Type and batch marks must be readable on the broad side of a see-through blue micro servo.
- The marks need a flat white field of at least 13 by 9 mm.
- The side is flat over 18.5 mm of length. Measured from the servo's base, it is free from 0.4 mm up to the mounting ears at 13.0 mm.
- A seam between two housing pieces crosses it at 4.4 mm. A repairer must be able to open that seam with a knife and a screwdriver.
- The body, 9.0 mm thick, passes a panel cut-out of 9.2 mm with the marks in place.
- It is handled with fingers and used outdoors in humid air.
- 500,000 are needed a year.

Printing straight onto the blue housing would need a white ground first, and only 8.6 mm is free above the seam, less than the 9 mm asked. A self-adhesive white film can simply cross the seam, and a knife slits it when the servo is opened.

PET does not soften in damp air as paper does. At 0.1 mm thick it brings the body to 9.1 mm, inside the 9.2 cut-out. The outline, 15 by 10.6 mm, leaves a margin round the marks and stays on the flat. Corners of R1.2 give fingers no sharp point to lift. It is cut from the roll with a steel-rule die.

The model, in CadQuery:

```python
"""Label. The origin is the middle of its glued face, 7.1 mm above the servo's base; Y points up toward the ears, Z away from the housing."""

import cadquery as cq

label_l = 15.0
label_h = 10.6
label_r = 1.2
label_t = 0.1

result = (
    cq.Workplane("XY")
    .rect(label_l, label_h)
    .extrude(label_t)
    .edges("|Z")
    .fillet(label_r)
)
```
